If the limit switches of a steered wheel fail, a solid stop must end the turn before the cables are torn. It is fixed on the steering plate, which turns under a fixed ring.

Datum: the steering axis and the plate's top face. Angles run from the direction of the steering drive.

1. A screw head hangs from the fixed ring at 116 mm radius, 16 mm across, from 2.5 to 8.5 mm above the plate. With the wheel straight it stands at 180°.
2. The turn must end at 129° either way, so with the head at +51° or −51°.
3. The fixed ring's underside is 8.5 mm above the plate and passes over everything.
4. M12 switches stand through the plate at ±53° on the same radius.
5. Free room lies between 95 and 132 mm radius; beyond that the steering pinion's teeth reach in at 0°, from 7.5 mm above the plate.
6. The drive can push with 640 N m.
7. The plate is 9.5 mm steel. 600 stops are made a year, one for each wheel.

At 116 mm radius, 640 N m push with 5.5 kN. One curved bar can take the head at both ends, so a single piece serves both directions and each push runs along its length.

The bar is 22 mm wide, centred on the head's radius, and reaches 49° to each side. Square ends would leave about 2 mm to the switches; with the notches, the nearest corners stand over 4.5 mm away. Each end has a round notch, 16.2 mm across and centred at 51°, so the 16 mm head bears over its width instead of on a line.

The thickness has to lie between 2.5 mm, where the head begins, and 8.5 mm, where the ring passes. With 6.35 mm, it overlaps the head by 3.85 mm and clears the ring by 2.15 mm. The three M6 screws are countersunk for the same reason; they thread into the plate at −40°, 0° and 40°.

S235 plate, laser-cut, is enough for a part that is hit rarely.

CAD program (FreeCAD, mm):

```python
"""Stop. The z axis is the steering axis, and z = 0 the plate's top face. The brief's 0° lies 45° from x, at DRIVE_ANGLE."""

import math
import FreeCAD as App
import Part
from FreeCAD import Vector

CLEAR = {2.5: 2.9, 3: 3.4, 4: 4.5, 5: 5.5, 6: 6.6, 8: 9, 10: 11}
HEAD = {2.5: 4.5, 3: 5.5, 4: 7, 5: 8.5, 6: 10, 8: 13, 10: 16}


def polar(radius, angle, centre=Vector(0, 0, 0)):
    return centre + Vector(radius * math.cos(math.radians(angle)), radius * math.sin(math.radians(angle)), 0)


STEER_RANGE = 120
DRIVE_ANGLE = 45
LIMIT_R = 116
LIMIT_ANGLE = DRIVE_ANGLE + 180
STOP_ANGLE = STEER_RANGE + 9
STOP_T, STOP_W, STOP_HALF, STOP_NOTCH = 6.35, 22, 49, HEAD[10] + 0.2  # each end is notched to take the head over its width
STOP_SCREWS = [polar(LIMIT_R, DRIVE_ANGLE + a) for a in (-40, 0, 40)]  # M6, countersunk


def stop_end(way):
    """The edges of one notched end, from the outer arc to the inner one."""
    angle = DRIVE_ANGLE + way * STOP_HALF
    centre = polar(LIMIT_R, LIMIT_ANGLE - way * STOP_ANGLE)
    off = math.radians(180 - STOP_ANGLE - STOP_HALF)  # from the end's line to the notch's centre
    middle = LIMIT_R * math.cos(off)
    half = math.sqrt((STOP_NOTCH / 2) ** 2 - (LIMIT_R * math.sin(off)) ** 2)
    notch_outer = polar(middle + half, angle)
    notch_inner = polar(middle - half, angle)
    return [
        Part.LineSegment(polar(LIMIT_R + STOP_W / 2, angle), notch_outer).toShape(),
        Part.Arc(notch_outer, polar(STOP_NOTCH / 2, angle - way * 90, centre), notch_inner).toShape(),
        Part.LineSegment(notch_inner, polar(LIMIT_R - STOP_W / 2, angle)).toShape(),
    ]


def stop_outline():
    outer, inner = [
        Part.Arc(*[polar(r, DRIVE_ANGLE + k * STOP_HALF) for k in (-1, 0, 1)]).toShape()
        for r in (LIMIT_R + STOP_W / 2, LIMIT_R - STOP_W / 2)
    ]
    return Part.Face(Part.Wire([outer] + stop_end(1) + [inner] + stop_end(-1)[::-1]))


def countersunk_hole(point, radius, sink_radius):
    depth = sink_radius - radius  # 90° countersink
    hole = Part.makeCylinder(radius, STOP_T, point)
    sink = Part.makeCone(radius, sink_radius, depth, point + Vector(0, 0, STOP_T - depth))
    return hole.fuse(sink)


stop = stop_outline().extrude(Vector(0, 0, STOP_T))
stop = stop.makeFillet(1, [e for e in stop.Edges if e.BoundBox.ZLength > STOP_T / 2])
for point in STOP_SCREWS:
    stop = stop.cut(countersunk_hole(point, CLEAR[6] / 2, 1.12 * 6))

result = stop
Part.show(result)
```
